- Red outer cover of an indoor guide robot. It carries only itself and what is fixed to its rear, and must look soft and closed in front, with the front easy to tell.
- Datum: centre of its lower edge, which is 22 mm above the floor; y rearward.
- Stands on four brackets, M5 at (±157,±98,0).
- Lowered over the frame: 342 over the tyres, which are 150 in diameter and centred at y = 0, four omni wheels 80 × 30 at (±108,±125), a 224 mm round deck at z = 401 to 406.
- Lidars at (±94,−78) scan level at z = 301, forward and sideways. Scanners at x = ±68 look out at the same height, dipping 18 degrees. A radar looks forward through the closed front.
- An upper body's 140 mm foot enters from above.
- Rear panel 140 × 88, its outer face 3 mm outside the surface that it is fixed to, centred at z = 206, M5 at ±62, ±30; its stop button rises 39 and must not be the rearmost point. A hand reaches in behind it.
- Two M5 charging studs at x = ±25, z = 50, at the rear.
- Room: 440 square, 528 high, 500 turning circle.
- 200 a year.

The body must be wide over the wheels and narrow at the neck, with no seam in front. Rotational moulding makes that as one closed hollow, and 200 a year suits it. HDPE lets the radar see through, so the front needs no hole for it; a raised ring and disc mark it.

The hip is 384 wide, 50 above the lower edge. The corners stand 18% further out, for a turning circle of 453. The wall is 3.5.

The openings are milled and the screw holes drilled afterwards. The two slots are 10 high and run round the front corners, with a bridge of about 100 left between them. The throat is 154, and a 6 mm slit cuts the collar at the back. The bottom opens to 348, with four lands left for the brackets.

At the rear a flat land is sunk to y = 148, so the stop button ends 2 mm inside the hip. A 104 × 72 hatch in it admits a hand.

The part in build123d (millimetres):

```python
"""Shell. Here z = 0 is the floor, 22 mm under the brief's datum."""

import functools
import math
from build123d import *

def four(x, y):
    return [(i * x, j * y) for i in (-1, 1) for j in (-1, 1)]


SKIRT_Z = 22  # the lower edge clears a 13 mm door threshold
SHELL_H = 470
RIM_Z = SKIRT_Z + SHELL_H
WALL = 3.5
NECK_D = 222
THROAT_D = 154
RIM_R = 3  # a roto mould wants a round edge
SIDE_LINE = [(178, 0), (187, 11), (191, 27), (192, 50), (189, 108), (181, 170), (169, 232), (150, 304), (132, 366), (118, 420), (112, 454), (NECK_D / 2, SHELL_H + 2)]  # half width, height over the lower edge
CORNER_FULLNESS = 0.18  # the corners stand this much further out than the sides at the hips, and fade into the round collar
HIP, HIP_Z, COLLAR_Z = max(SIDE_LINE)[0], SKIRT_Z + max(SIDE_LINE)[1], RIM_Z - 12
SLOT_Z, SLOT_H = SKIRT_Z + 301, 10
SLOT_LINE, SLOT_CUTTER_D = [(80, -163), (133, -133), (167, -64)], 63  # each slot runs from the bridge round its corner and tapers out
BOSS_Z, BOSS_Y, BOSS_LEAN = SKIRT_Z + 147, -184, 7
RING_D, RING_H, RING_BLEND = 128, 7, 20
DISC_D, DISC_H = 84, 11
SLIT_W, SLIT_DEEP = 6, 24  # relief slit at the back of the collar
CONSOLE_W, CONSOLE_H, CONSOLE_Z, CONSOLE_Y, CONSOLE_R = 156, 104, 228, 148, 6  # land for the rear panel, sunk so that the stop button stays behind the hip
HATCH_W, HATCH_H, HATCH_R = 104, 72, 8  # behind the panel a hand reaches its plug and the main fuse
OPENING_W, OPENING_R = 348, 92  # the chassis passes through the bottom with all its wheels
WHEEL_GAP_W, WHEEL_GAP_L = 347, 158
FOOT_AT, LAND_X, LAND_Y = (157, 98), 148, 112  # four lands of the bottom lip stand on the brackets
FOOT_SCREWS = four(*FOOT_AT)
RIVET_NUT_HOLE = 7  # M5 blind rivet nuts
PANEL_SCREWS = (62, 30)
CONTACT_X, CONTACT_HOLE = 25, 5.2  # charging contacts on the rear hip
REAR_HOLES = [(x, CONSOLE_Y, CONSOLE_Z + z, RIVET_NUT_HOLE) for x, z in four(*PANEL_SCREWS)]
REAR_HOLES += [(x, HIP, HIP_Z, CONTACT_HOLE) for x in (-CONTACT_X, CONTACT_X)]


def fullness(z):
    return 1 + CORNER_FULLNESS * max(0, 1 - (max(z - HIP_Z, 0) / (COLLAR_Z - HIP_Z)) ** 2.2)


def plan_point(half, corner, angle):
    """A point of the rounded-square plan that is half from the axis at its sides and corner at its corners."""
    n = 1 / (0.5 - math.log2(corner / half))
    c, s = math.cos(math.radians(angle)), math.sin(math.radians(angle))
    r = half / (abs(c) ** n + abs(s) ** n) ** (1 / n)
    return r * c, r * s


def plan(z, half, corner, count=48):
    points = [(*plan_point(half, corner, 90 + 360 * k / count), z) for k in range(count)]
    return Wire([Edge.make_spline(points, periodic=True, parameters=list(range(count + 1)))])


@functools.cache
def pear(inset=0, count=28):
    """The body inside the skin, or inside a wall of that thickness."""
    line = Edge.make_spline([(half, 0, SKIRT_Z + z) for half, z in SIDE_LINE], tangents=[(0.8, 0, 0.6), (0, 0, 1)], scale=False)
    sections = []
    for k in range(count + 1):
        at, way = line.position_at(k / count), line.tangent_at(k / count)
        sections.append((at.Z + inset * way.X, at.X - inset * way.Z, at.X * fullness(at.Z) - inset * way.Z))
    sections[0] = (SKIRT_Z + inset, *sections[0][1:])
    return Solid.make_loft([plan(*section) for section in sections])


def boss(inset=0):
    """Ring and disc, turned about an axis square to the front face."""
    ring, disc = RING_D / 2, DISC_D / 2
    crest = (ring + disc + 2) / 2
    with BuildPart() as part:
        with BuildSketch(Plane.XZ) as profile:
            with BuildLine():
                FilletPolyline((0, DISC_H), (disc - 6, DISC_H), (disc + 1, -0.5), (crest - 3, RING_H), (crest + 3, RING_H), (ring - 1, 3), (ring + 21, -11), radius=4)
                Polyline((ring + 21, -11), (ring + 21, -24), (0, -24), (0, DISC_H))
            make_face()
            mirror(about=Plane.YZ)
            if inset:
                offset(amount=-inset)
            split(bisect_by=Plane.YZ)
        revolve(axis=Axis.Z)
    return Location((0, BOSS_Y, BOSS_Z), (90 - BOSS_LEAN, 0, 0)) * part.part


def crown(inset=0):
    """All that lies over the rim."""
    top, neck = RIM_Z - inset, NECK_D / 2 - inset
    with BuildPart() as part:
        with BuildSketch(Plane.XZ) as profile:
            with BuildLine():
                Polyline((0, top), (neck - 1, top), (neck + 5, top - 14), (neck + 20, top - 14), (neck + 20, top + 20), (0, top + 20), close=True)
            make_face()
            if not inset:
                fillet(profile.vertices().group_by(Axis.Y)[1].sort_by(Axis.X)[-1], RIM_R)
        revolve(axis=Axis.Z)
    return Rot(0, 0, 90) * part.part


def console(grow=0):
    with BuildPart() as part:
        with BuildSketch(Plane.XZ.offset(grow - CONSOLE_Y)):
            with Locations((0, CONSOLE_Z)):
                RectangleRounded(CONSOLE_W + 2 * grow, CONSOLE_H + 2 * grow, 16 + grow)
        extrude(amount=-40, taper=-10)
        fillet(part.edges().group_by(Axis.Y)[0], 4 + grow)
    return part.part


def console_rim(part):
    """The edges where the console sinks into the back."""
    flank = part.faces().sort_by(SortBy.AREA)[-1]
    return [e for e in flank.edges() if e.center().Y > 0 and CONSOLE_Z - CONSOLE_H < e.bounding_box().min.Z and e.bounding_box().max.Z < CONSOLE_Z + CONSOLE_H]


def boss_rim(part):
    """The edge where the ring rises out of the front."""
    flank = part.faces().sort_by(SortBy.AREA)[-1]
    return [e for e in flank.edges() if e.bounding_box().max.Y < 0]


@functools.cache
def skin():
    """The closed body as it leaves the mould."""
    with BuildPart() as part:
        add(pear())
        add(boss())
        fillet(boss_rim(part), RING_BLEND)
        add([crown(), console()], mode=Mode.SUBTRACT)
        fillet(console_rim(part), CONSOLE_R)
    return part.part


@functools.cache
def hollow():
    with BuildPart() as part:
        add(pear(WALL))
        add(boss(WALL))
        fillet(boss_rim(part), RING_BLEND + WALL)
        add([crown(WALL), console(WALL)], mode=Mode.SUBTRACT)
        fillet(console_rim(part), CONSOLE_R - WALL)
    return part.part


def floor_opening():
    with BuildSketch() as opening:
        RectangleRounded(OPENING_W, OPENING_W, OPENING_R)
        with Locations((-LAND_X - 20, 0), (LAND_X + 20, 0)):
            Rectangle(40, 2 * LAND_Y, mode=Mode.SUBTRACT)
        Rectangle(WHEEL_GAP_W, WHEEL_GAP_L)
        fillet([v for v in opening.vertices() if abs(v.Y) < LAND_Y + 1], 6)
    return opening.sketch


def slot_line(side):
    """The centre of the slotting disc, as it runs round a front corner."""
    return ThreePointArc(*[(side * x, y) for x, y in SLOT_LINE], mode=Mode.PRIVATE)


slots = [SlotArc(slot_line(side), SLOT_CUTTER_D) for side in (-1, 1)]
opening = floor_opening()
body, room = skin(), hollow()
with BuildPart() as shell:
    add(body)
    add(room, mode=Mode.SUBTRACT)
    with BuildPart(mode=Mode.SUBTRACT):
        extrude(opening, amount=SKIRT_Z + WALL + 1)
        with BuildSketch(Plane.XY.offset(RIM_Z + 1)):
            Circle(THROAT_D / 2)
        extrude(amount=-WALL - 3)
        with Locations((0, NECK_D / 2, RIM_Z)):
            Box(SLIT_W, NECK_D - THROAT_D + 20, 2 * SLIT_DEEP)
        with BuildSketch(Plane.XY.offset(SLOT_Z)):
            add(slots)
        extrude(amount=SLOT_H / 2, both=True)
        with Locations([(x, y, SKIRT_Z) for x, y in FOOT_SCREWS]):
            Cylinder(RIVET_NUT_HOLE / 2, 4 * WALL)
        with BuildSketch(Plane.XZ.offset(-CONSOLE_Y)):
            with Locations((0, CONSOLE_Z)):
                RectangleRounded(HATCH_W, HATCH_H, HATCH_R)
        extrude(amount=2 * WALL, both=True)
        for x, y, z, d in REAR_HOLES:
            with Locations(Location((x, y, z), (90, 0, 0))):
                Cylinder(d / 2, 4 * WALL)

result = shell.part
```
